Close the back of a robot joint module, house its drive board and cool it. Datum: module axis, z = 0 at the back, z forward.

The case meets you at z = 11: 57 outside, 49.6 bore, four M2 threads on 53.3 at 45°. Two M1.6 heads, 3 across, stand 1.6 out of that joint at radius 26.2, 30° either side of -x. They hold a steel plate that lies flush in the case's end beyond x = -16.8, 37° either side of -x and out to radius 27.6. It carries the motor's plug, whose leads come out of a keyway 7 wide at 195°, out to radius 26.8, and cross to it behind the plate. The rotor's rim turns from z = 12.5 on.

The board is 47 across and 1 thick, underside at z = 8, with four 3.2 holes on 38 at 45°. Plug sockets 13.6 wide hang 5.2 below it, opening at +y and -y; a lamp looks out at +x. Its hot chips sit over x -10.5, on an 11 x 12 pad to be squeezed to 0.4.

Neighbouring links screw to your back: M3 on the same 38 circle, entering up to 4.5, some with a 28 mm pilot 1.3 long. Worst load there is 16 N m of bending. 1,500 a year.

The cover is heat sink and structure at once, so it is 6061, turned from bar with the room and windows milled. A spigot of 49.56 centres it in the case.

Four posts, up to z = 8, carry the board and are threaded M3 right through. Link screws enter 4.5 from behind and the board's screws 3 from inside: 7.5 of 8, so they don't meet. The bending load passes straight into the posts.

The M2 screws sit at 45°, in pairs 37.7 apart, so 16 N m pulls each with 16 / (2 × 0.0377) = 212 N. Their heads sink into notches in the rim.

A pedestal rises to z = 7.6 under the hot chips and squeezes the pad to 0.4. The floor is 2.5 thick and thins to 1 in the 28 mm pilot recess. It leaves 0.3 under the sockets. Windows 15 wide let the plugs in, one of 8 shows the lamp, and small pockets clear the M1.6 heads.

The model, in build123d:

```python
"""Rear cover small."""

import math
from collections import namedtuple
from dataclasses import dataclass, replace
from functools import cache
from build123d import *

Thread = namedtuple("Thread", "pitch core clear bore head socket")  # ISO metric coarse, ISO 4762 heads
METRIC = {
    1.6: Thread(0.35, 1.25, 1.8, 3.4, 3, 1.5),
    2: Thread(0.4, 1.6, 2.4, 4.2, 3.8, 1.5),
    2.5: Thread(0.45, 2.05, 2.9, 5, 4.5, 2),
    3: Thread(0.5, 2.5, 3.4, 6, 5.5, 2.5),
    4: Thread(0.7, 3.3, 4.5, 8, 7, 3),
    5: Thread(0.8, 4.2, 5.5, 10, 8.5, 4),
    6: Thread(1, 5, 6.6, 11, 10, 5),
}
LEAD = 0.5  # lead-in on bores and spigots
PLAY = 0.04
PIN_SEAT = 4


@dataclass(frozen=True)
class Module:
    """A planetary joint module. Its mounting face is z = 0, and the output looks along +z."""

    size: str  # of its motor and plug plate
    front: str  # of its front ring, output flange, output bearing, lead guide and rear cover
    case: str
    stages: tuple  # ratio and face width of each, from the output
    peak: float  # N m at the output, held to this by the drive's current limit
    d: float
    ring: float  # length of the front ring
    notch: float  # depth of its screw notches
    spigot: float
    head: float  # of the output flange
    bearing: tuple  # at the output: bore, outside, width
    lip: float  # from the face to that bearing
    shoulder: float  # that its inner ring lies between
    z_scale: float  # the back of the output encoder's ring
    pin: float  # the carrier's six drive pins; they slip into the output flange, and are bonded there
    pin_pcd: float
    gear_d: float
    gear: float  # length of the reducer
    stator_d: float
    stator: float  # over the end turns
    teeth: int
    poles: int
    holes: int
    phase: float  # angle of the first mounting hole
    key: float  # angle of the keyway, which also takes the leads
    screw: float  # on the case and the output
    mount_pcd: float
    output_pcd: float
    grip: float  # of the output screws
    ring_screw: float
    ring_pcd: float
    edge: float  # chamfer round the face

    name = property(lambda m: f"{m.ratio}:1" + " base" * (m is BASE))
    ratio = property(lambda m: round(math.prod(ratio for ratio, _ in m.stages)))
    pitch_d = property(lambda m: m.gear_d - 5)  # of the ring gear
    stack = property(lambda m: m.stator - 2 * END_TURNS)
    motor = property(lambda m: AIR_GAP_SHEAR * math.pi / 2 * m.stator_d**2 * m.stack / 1000)  # N m, for any length of time
    rated = property(lambda m: math.floor(min(m.motor * m.ratio * EFFICIENCY[len(m.stages)], m.flanks)))
    lip_bore = property(lambda m: m.head + 3)
    scale = property(lambda m: "small" if m.head == WRIST.head else "large")  # its encoder ring
    rotor_d = property(lambda m: m.stator_d + 2 * (AIR_GAP + MAGNET_WALL + YOKE_WALL))
    motor_bore = property(lambda m: m.rotor_d + 1)
    cover_pcd = property(lambda m: (m.motor_bore + m.d) / 2)
    key_to = property(lambda m: m.d / 2 - 1.7)
    z_gear = property(lambda m: -m.lip - m.bearing[2])
    z_hub = property(lambda m: m.z_gear + (-SHIM if m is BASE else HUB_SHIM[2]))  # the output flange's back
    z_carrier = property(lambda m: min(m.z_hub, m.z_gear))
    z_screw = property(lambda m: m.z_gear + PIN_SEAT + CENTRE_GRIP)
    z_seat = property(lambda m: m.z_gear - m.gear - SEAT_DISC)
    z_rotor = property(lambda m: m.z_seat - SEAT_STEP - m.stator)
    z_seam = property(lambda m: m.z_rotor - 3.5)
    length = property(lambda m: COVER_LENGTH - m.z_seam)

    @property
    def flanks(self):
        """N m that the sun of the output stage endures, against three planets."""
        ratio, face = self.stages[0]
        sun = self.pitch_d / (ratio - 1)
        planet = (self.pitch_d - sun) / 2
        force = (FLANK_PRESSURE / ZONE_FACTOR) ** 2 * face * sun * planet / (planet + sun)
        return 3 * force * (sun + planet) / 1000


AIR_GAP_SHEAR, END_TURNS = 0.0138, 1.5  # N/mm2; the coils' height beyond the iron
EFFICIENCY = {1: 0.94, 2: 0.72}  # by the number of stages
FLANK_PRESSURE, ZONE_FACTOR = 1500, 474  # ISO 6336, case-hardened steel at 20 degrees
SHIM = 0.2  # DIN 988, picked from 0.1 to 0.5 so that the ring gear backs the pressed output bearing
CENTRE_GRIP = 6.2
HUB_SHIM = (10, 16, 0.3)  # DIN 988, picked so that the carrier's rim nips the bearing's inner ring by 0.02
KEY_WIDTH = 7
SEAT_DISC = 2
SEAT_STEP = 1.5
AIR_GAP, MAGNET_WALL, YOKE_WALL = 0.3, 1.5, 1
COVER_LENGTH, COVER_WALL, COVER_POST, COVER_NOTCH = 11, 2.5, 8, 2.2
REAR_PCD, REAR_PILOT, REAR_PILOT_DEPTH = 38, 28, 1.5
BRIDGE_X = -10.5
GAP_PAD = (11, 12, 0.5)
PAD_ROOM = 0.4  # the board squeezes the pad to this
PLATE_SPAN = 37
PLATE_LAP = 2.8
PLATE_SCREW = 1.6
PLATE_HEADS = 1.8
SMALL_CORNER = 1.6  # that a 3 mm cutter leaves
PLUG_WINDOW = 15
LAMP_WINDOW = 8
LAMP_SLIT = (26, 0.6, 1.5)  # along a small cover's seam: degrees each way, depth and width
VENT_D, VENT_DEPTH, VENT_Z, VENT_ANGLES = 3, 2, 7, [way * angle for way in (1, -1) for angle in (28, 62, 118, 152)]
WRIST = Module("small", "small", "short", stages=((10, 4),), peak=7, d=57, ring=7, notch=3, spigot=41, head=34, bearing=(30, 41, 5), lip=6, shoulder=32, z_scale=-4,
               pin=3, pin_pcd=20, gear_d=45, gear=7, stator_d=43, stator=11, teeth=24, poles=28, holes=6, phase=90, key=195, screw=3, mount_pcd=50, output_pcd=27, grip=7,
               ring_screw=2.5, ring_pcd=51, edge=0.3)
STRONG = replace(WRIST, case="long", stages=((5, 6.5), (8, 2)), peak=27, gear=14)
BASE = replace(STRONG, front="base", case="base", stages=((5, 5.5), (8, 2)), d=64, ring=18, notch=4, spigot=44, head=38, bearing=(30, 55, 10), shoulder=37,
               pin=5, pin_pcd=21, mount_pcd=51.5, output_pcd=32, ring_pcd=59.5)
LARGE = Module("large", "large", "large", stages=((6.4, 8), (10, 2.5)), peak=60, d=70, ring=19, notch=9, spigot=46, head=38, bearing=(35, 47, 7), lip=4, shoulder=37, z_scale=-3.2,
               pin=4, pin_pcd=24, gear_d=55, gear=16, stator_d=56, stator=15, teeth=36, poles=42, holes=7, phase=-9.9, key=183, screw=4, mount_pcd=56, output_pcd=28, grip=6,
               ring_screw=3, ring_pcd=62.5, edge=2)
LARGE_COVER_VENT = 217
SEAM_SLOTS, SEAM_SLOT = ((166, 4, 1.5), (149, 11, 0.6), (114, 5, 1.5)), 2  # in the large cover: angle, length and depth; their width
CLAMP_ANGLE = 22
CLAMP_GRIP = 3


def over(plane):
    """The same plane, looking the other way."""
    return Plane(plane.origin, x_dir=plane.x_dir, z_dir=-plane.z_dir)


Round = namedtuple("Round", "x y r")
UP, DOWN = (Align.CENTER, Align.CENTER, Align.MIN), (Align.CENTER, Align.CENTER, Align.MAX)
CENTRE = [(0, 0)]


def polar(r, angle):
    return r * math.cos(math.radians(angle)), r * math.sin(math.radians(angle))


def circle_of(d, count, first=0):
    return [polar(d / 2, first + k * 360 / count) for k in range(count)]


def cover_holes(m):
    return circle_of(m.cover_pcd, 4, 45)


def cover_vents(m):
    return [LARGE_COVER_VENT] if m is LARGE else VENT_ANGLES


def plate_holes(m):
    return [polar((m.motor_bore + PLATE_LAP) / 2, 180 + way * (20 if m is LARGE else 30)) for way in (1, -1)]


REAR_HOLES = circle_of(REAR_PCD, 4, 45)


def outline(*nodes):
    """A face through corners (x, y) or (x, y, radius), drawn anticlockwise round any Round among them."""
    radii = [n.r if isinstance(n, Round) else 0 for n in nodes]
    centres = [Vector(n[0], n[1]) for n in nodes]
    lines = []
    for k, (a, ra) in enumerate(zip(centres, radii)):
        b, rb = centres[(k + 1) % len(nodes)], radii[(k + 1) % len(nodes)]
        out = (b - a).normalized().rotate(Axis.Z, -math.degrees(math.acos((ra - rb) / (b - a).length)))
        lines.append(Edge.make_line(a + out * ra, b + out * rb))
    arcs = [Edge.make_tangent_arc(lines[k - 1] @ 1, lines[k - 1] % 1, lines[k] @ 0) for k, r in enumerate(radii) if r]
    face = Face(Wire(lines + arcs))
    for node, centre, r in zip(nodes, centres, radii):
        if len(node) == 3 and not r:
            face = face.fillet_2d(node[2], [face.vertices().sort_by_distance(centre)[0]])
    return face


def prism(plane, face, depth, mode=Mode.ADD):
    """Extrudes a face that is drawn on the plane, along the plane's normal."""
    return extrude(plane * face, amount=abs(depth), dir=plane.z_dir * math.copysign(1, depth), mode=mode)


def turned(section):
    """Revolves a half section of (radius, z) about Z."""
    revolve(Plane.XZ * outline(*section), axis=Axis.Z)


def drill(plane, points, d, depth):
    with Locations(plane), Locations(*points):
        Cylinder(d / 2, depth, align=DOWN, mode=Mode.SUBTRACT)


def notches(plane, points, width, depth):
    """Slots that run outward from the points through the rim."""
    for x, y in points:
        slot = outline(Round(0, 0, width / 2), (12, -width / 2), (12, width / 2))
        prism(plane, Pos(x, y) * Rot(0, 0, math.degrees(math.atan2(y, x))) * slot, -depth, Mode.SUBTRACT)


def plate_sector(m, play=0):
    """What the plug plate takes of a module's seam."""
    apex = Vector(play / math.sin(math.radians(PLATE_SPAN)), 0)
    with BuildSketch() as sector:
        Circle(m.motor_bore / 2 + PLATE_LAP + play)
        Polygon(apex, *[apex + Vector(polar(m.d, 180 + way * PLATE_SPAN)) for way in (-1, 1)], align=None, mode=Mode.INTERSECT)
        fillet([v for v in sector.vertices() if v.X < 0], SMALL_CORNER)
    return sector.face()


def radial(r, angle, z):
    """The plane that touches a drum of radius r, looking outward."""
    return Plane((*polar(r, angle), z), x_dir=(0, 0, 1), z_dir=(*polar(1, angle), 0))


def cover_section(m):
    """From z = 0 at the module's back."""
    r, pilot, inside = m.d / 2, (m.motor_bore - PLAY) / 2, m.motor_bore / 2 - 1
    recess = [(0, REAR_PILOT_DEPTH), (REAR_PILOT / 2, REAR_PILOT_DEPTH), (REAR_PILOT / 2, 0.3), (REAR_PILOT / 2 + 0.3, 0)]
    outside = [(r - LEAD, 0), (r, LEAD), (r, COVER_LENGTH - 0.2), (r - 0.2, COVER_LENGTH), (pilot, COVER_LENGTH)]
    return ([(0, 0)] if m is BASE else recess) + outside + [(pilot, COVER_LENGTH + 0.7), (pilot - 0.3, COVER_LENGTH + 1), (inside, COVER_LENGTH + 1), (inside, COVER_POST), (0, COVER_POST)]


@cache
def make_cover(m):
    inside = m.motor_bore / 2 - 1.2
    with BuildPart() as cover:
        turned(cover_section(m))
        with BuildSketch(Plane.XY.offset(COVER_WALL)) as room:
            Circle(inside)
            with PolarLocations(REAR_PCD / 2 + 10, 4, 45):
                SlotCenterToCenter(20, 7.5, mode=Mode.SUBTRACT)
            fillet([v for v in room.vertices() if abs(math.hypot(v.X, v.Y) - inside) < 0.01 and abs(v.Y) > 1], 2.5)
        extrude(amount=COVER_LENGTH, mode=Mode.SUBTRACT)
        with Locations((0, 0, COVER_WALL)):
            Box(PLUG_WINDOW, m.d + 2, COVER_LENGTH, align=UP, mode=Mode.SUBTRACT)
        with Locations((0, 0, COVER_LENGTH / 2)):
            Box(m.d, LAMP_WINDOW, COVER_LENGTH, align=(Align.MIN, Align.CENTER, Align.MIN), mode=Mode.SUBTRACT)
        with BuildSketch(Plane.XY.offset(COVER_WALL)), Locations((BRIDGE_X, 0)):
            RectangleRounded(*GAP_PAD[:2], 2)
        extrude(amount=COVER_POST - PAD_ROOM - COVER_WALL)
        with BuildSketch(Plane.XY.offset(COVER_POST)), PolarLocations(m.key_to - 5, 1, m.key):
            RectangleRounded(10, KEY_WIDTH, SMALL_CORNER)
        extrude(amount=COVER_LENGTH, mode=Mode.SUBTRACT)
        prism(Plane.XY.offset(COVER_LENGTH), plate_sector(m, LEAD), COVER_LENGTH, Mode.SUBTRACT)
        drill(Plane.XY.offset(COVER_LENGTH), plate_holes(m), METRIC[PLATE_SCREW].bore, PLATE_HEADS)
        drill(Plane.XY.offset(COVER_POST), REAR_HOLES, 3, COVER_POST)
        drill(Plane.XY.offset(COVER_LENGTH), cover_holes(m), METRIC[2].clear, COVER_LENGTH)
        notches(over(Plane.XY), cover_holes(m), METRIC[2].bore, COVER_NOTCH)
        if m is LARGE:
            with BuildSketch(Plane.XY.offset(COVER_LENGTH)):
                for angle, length, depth in SEAM_SLOTS:
                    with PolarLocations(m.d / 2 - depth + 3, 1, angle):
                        RectangleRounded(6, length, SMALL_CORNER)
            extrude(amount=-SEAM_SLOT, mode=Mode.SUBTRACT)
            drill(CLAMP_SEAT.offset(-CLAMP_GRIP), CENTRE, 3, m.d / 2 - inside + 0.5)
        for angle in cover_vents(m):
            drill(radial(m.d / 2, angle, VENT_Z), CENTRE, VENT_D, VENT_DEPTH)
            with Locations(radial(m.d / 2 - VENT_DEPTH, angle, VENT_Z)):  # the drill's point
                Cone(0, VENT_D / 2, 0.3 * VENT_D, align=DOWN, mode=Mode.SUBTRACT)
        if m is WRIST:
            span, depth, width = LAMP_SLIT
            with BuildSketch(Plane.XY.offset(COVER_LENGTH)) as slit:
                with BuildLine(mode=Mode.PRIVATE) as path:
                    CenterArc((0, 0), m.d / 2 - depth + SMALL_CORNER, -span, 2 * span)
                SlotArc(path.line.edge(), 2 * SMALL_CORNER)
            extrude(slit.sketch, amount=-width, mode=Mode.SUBTRACT)
    return cover.part


CLAMP_SEAT = radial(LARGE.d / 2 + CLAMP_GRIP, 270 + CLAMP_ANGLE, VENT_Z)

result = make_cover(WRIST)
```
